On the last shaft of a chain gearbox, this part drives a two-row chain to a 22-tooth wheel that must turn at half the shaft's speed. The chain is size 25: pitch 6.35 mm, bushes 3.3 mm, 3.2 mm between inner plates, rows 6.4 mm apart, plates 5.8 mm high. The shaft is bright hexagon bar, 10 mm across flats, at 398 rpm; from the middle of the first row it is free for 11 mm one way and 19 mm the other, on the second row's side. The chain pulls with up to 740 N, runs oiled but open to dust, and ten parts a year are wanted.

Half speed at 22 teeth means 11 teeth here. Their pitch radius is 11.3 mm, so the torque is 740 x 11.3 = 8.4 Nm. A broached hexagon bore carries it, and the M3 set screw only stops the part from sliding.

C45 suits small teeth under this load. The blank is turned with both discs in one piece, so the rows can't shift against each other, and then the teeth are milled. They are 2.8 mm wide, 0.4 mm less than the gap between the plates.

The chain's plates reach in to a radius of 8.4 mm. The hub is therefore 15 mm across, which clears them by 0.9 mm and leaves 2.5 mm of thread over a flat. It extends 17.4 mm from the first row's middle, with the screw beyond both rows.

The part in CadQuery (millimetres):

```python
"""Duplex sprocket."""

from math import cos, pi, radians, sin, tan
import cadquery as cq

PITCH = 6.35
ROLLER_D = 3.3
TOOTH_W = 2.8
ROW_PITCH = 6.4
SMALL = 11  # teeth
THREAD = {3: 0.5}
LEAD_IN = 0.3
RUN = 0.05  # play of a running fit
SPROCKET_HUB = 11
SPROCKET_SCREW = 7
HUB_D = 15
GEAR_HEX = 10
SEAT_R = ROLLER_D / 2 + 0.05

edge = 0.3
start, end = -TOOTH_W / 2, ROW_PITCH + SPROCKET_HUB
flats = GEAR_HEX + RUN
pitch_radius = PITCH / 2 / sin(pi / SMALL)
tip_radius = round(PITCH / 2 * (0.6 + 1 / tan(pi / SMALL)) - 0.2, 1)


def disc_profile(z):
    """The outside (radius, z) of a disc, with broken edges."""
    low, high = z - TOOTH_W / 2, z + TOOTH_W / 2
    return [
        (tip_radius - edge, low),
        (tip_radius, low + edge),
        (tip_radius, high - edge),
        (tip_radius - edge, high),
        (HUB_D / 2, high),
    ]


# The section to revolve; the bore has a lead-in at each end.
bore_r = round(flats - 0.12, 1) / 2  # the hole that the broach follows
profile = [
    *disc_profile(0),
    (HUB_D / 2, ROW_PITCH - TOOTH_W / 2),
    *disc_profile(ROW_PITCH),
    (HUB_D / 2, end - edge),
    (HUB_D / 2 - edge, end),
    (bore_r + LEAD_IN, end),
    (bore_r, end - LEAD_IN),
    (bore_r, start + LEAD_IN),
    (bore_r + LEAD_IN, start),
]
sprocket = cq.Workplane("XZ").polyline(profile).close().revolve(360, (0, 0), (0, 1))

# The gap on +X between two teeth: a round seat for the roller and two straight flanks, drawn out past the tips.
flare = radians(14 + 180 / SMALL)
apex, reach = pitch_radius - SEAT_R / sin(flare), tip_radius + 0.5
flank_y = (reach - apex) * tan(flare)
seat_x, seat_y = pitch_radius - SEAT_R * sin(flare), SEAT_R * cos(flare)
gap = (
    cq.Workplane("XY", origin=(0, 0, -TOOTH_W))
    .moveTo(reach, -flank_y)
    .lineTo(reach, flank_y)
    .lineTo(seat_x, seat_y)
    .threePointArc((pitch_radius - SEAT_R, 0), (seat_x, -seat_y))
    .close()
    .extrude(ROW_PITCH + 2 * TOOTH_W)
)
for k in range(SMALL):
    sprocket = sprocket.cut(gap.rotate((0, 0, 0), (0, 0, 1), k * 360 / SMALL))

# The broached bore, with a flat toward +X.
broach = (
    cq.Workplane("XY")
    .transformed(rotate=(0, 0, 30))
    .polygon(6, flats / cos(pi / 6))
    .extrude(end, both=True)
)
sprocket = sprocket.cut(broach)

# The tapped hole of the set screw.
size = 3
screw_hole = (
    cq.Workplane("YZ", origin=(HUB_D / 2, 0, ROW_PITCH + SPROCKET_SCREW))
    .circle(size / 2)
    .extrude(-((HUB_D - flats) / 2 + 1.5))
)
result = sprocket.cut(screw_hole)
```
